Oil mist and dust must stay out of a robot's connector box, whose 4 mm steel front plate is taken off now and then for service.

Measured from the centre of the box's front face:
- Plate: 139 high, 312 wide, corners 5 mm.
- Box opening: 114 high, 284 wide, corners 10 mm. It must stay free.
- Six M5 screws at ±63 in height, and at 148, -17 and -148 sideways.
- Both faces are flat: one milled, one rolled plate.
- The plate is to end up 0.8 mm from the box.
- 500 a year.

Two flat faces need only a thin seal, so this is soft closed-cell nitrile sponge, 1.5 mm thick and squeezed to 0.8 mm. Nitrile withstands oil mist.

Solid nitrile sheet, 1 mm thick, would not surely seal between the screws. It takes at least 0.9 N/mm² to squeeze it by a fifth to 0.8 mm, which is 22.5 N per mm of length for the upper and lower strips together. Over the 165 mm between two screws this push, if it lasted, would bow the 4 mm plate by at least 22.5 × 165⁴ / (384 × 205 000 × 741) = 0.3 mm, more than the whole squeeze of 0.2 mm. It fades as the plate gives way, but little squeeze is left midway, so mist could pass there. The sponge pushes back with only about 0.15 N/mm², or 3.75 N per mm of length. The plate then bows by 0.05 mm if the screws keep it from tilting there. The single screws at its ends can't do that. Free to tilt at both screws, it would bow five times as far, by 0.24 mm, which still leaves 0.46 of the 0.7 mm squeeze.

Sponge is too soft to set the plate's distance, so a steel washer round each screw does: 8 mm across, 5.5 mm in the bore and 0.8 mm thick. A drop of elastic glue on its rim keeps each washer in the frame, so that none falls into the box when the plate comes off.

The gasket follows the plate outside and the opening inside. That leaves a frame 12.5 mm wide above and below, and 14 mm at the sides. The 8.5 mm holes take the washers, through which the screws hold the frame in place while the plate goes on. At least 1.75 mm of sponge is left between a hole and the opening, and 2.25 mm outside it.

It is cut by water jet in one piece, so there are no joints at the corners to leak. A laser won't do: nitrile sponge often has PVC in it, which gives off hydrogen chloride when it burns. No tool is needed.

The part in build123d (millimetres):

```python
"""Panel gasket. X is the height above the robot's floor and Y runs sideways; the centre of the box's front face is at X = 80, Y = 0."""

import math
from typing import NamedTuple
from build123d import *

BOX_W = 314
BOX_Z0 = 10
BOX_Z1 = 150
BOX_WALL = 13
GASKET_T, GASKET_GAP = 1.5, 0.8  # soft sponge on machined faces, free and squeezed
WASHER_D = 8  # steel washers, as thick as the gap, that stop the plate
PLATE_T = 4


def corners(w, h, x=0, y=0):
    return [(x + i * w / 2, y + j * h / 2) for i, j in ((1, 1), (-1, 1), (-1, -1), (1, -1))]


def up(z):
    return Pos(0, 0, z)


CUT = Mode.SUBTRACT


def outline(points, radius=0.0):
    with BuildSketch() as sketch:
        Polygon(*points, align=None)
        if radius:
            fillet(sketch.vertices(), radius)
    return sketch.sketch


def prism(shape, z0, z1, at=Location(), taper=0.0):
    """A sketch extruded from z0 to z1; it shrinks on the way by taper degrees."""
    with BuildPart() as part:
        with BuildSketch(Plane.XY.offset(z0)):
            add(shape)
        extrude(amount=z1 - z0, taper=taper)
    return at * part.part


PITCH = {3: 0.5, 4: 0.7, 5: 0.8, 6: 1, 8: 1.25, 10: 1.5, 12: 1.75}


class Screws(NamedTuple):
    """Like screws in one face. Each place is the mouth of a thread, with Z toward the head; grip is what they clamp, and through the length of an open thread."""

    m: int
    length: float
    grip: float
    frame: Location
    points: list
    through: float = 0
    fine: float = 0
    drilled: float = 0  # where the hole goes on, as a grease way or to meet another

    def on(self, frame):
        return self._replace(frame=frame * self.frame)

    @property
    def places(self):
        return [self.frame * Pos(*p) for p in self.points]

    @property
    def pitch(self):
        return self.fine or PITCH[self.m]

    @property
    def thread_depth(self):
        return self.through or math.ceil(self.length - self.grip + 2 * self.pitch)

    @property
    def drill_depth(self):
        return self.through or self.drilled or self.thread_depth + math.ceil(2.5 * self.pitch)


def holes(places, d, z0, z1):
    """Cuts a hole from z0 to z1 at each place in the part being built."""
    with Locations(*[place * up((z0 + z1) / 2) for place in places]):
        Cylinder(d / 2, abs(z1 - z0), mode=CUT)


def tapped(*patterns):
    for s in patterns:
        holes(s.places, s.m, -s.thread_depth, 0.5)
        if not s.through:
            holes(s.places, s.m - s.pitch, -s.drill_depth, 0)


PANEL_SCREWS = Screws(5, 12, PLATE_T + GASKET_GAP, up(-GASKET_GAP), [(z, y) for z in (BOX_Z0 + 7, BOX_Z1 - 7) for y in (-148, -17, 148)])


def pierce(points, d):
    """Cuts round holes into the sketch being built."""
    with Locations(*points):
        Circle(d / 2, mode=CUT)


def plate(blank, thickness, *threads):
    with BuildPart() as part:
        add(prism(blank, 0, thickness))
        tapped(*threads)
    return part.part


def panel_outline():
    return outline(corners(BOX_Z1 - BOX_Z0 - 1, BOX_W - 2, (BOX_Z0 + BOX_Z1) / 2), 5)


def panel_gasket_blank():
    with BuildSketch() as blank:
        add(panel_outline())
        add(outline(corners(BOX_Z1 - BOX_Z0 - 2 * BOX_WALL, 284, (BOX_Z0 + BOX_Z1) / 2), 10), mode=CUT)
        pierce(PANEL_SCREWS.points, WASHER_D + 0.5)
    return blank.sketch


result = plate(panel_gasket_blank(), GASKET_T)
```
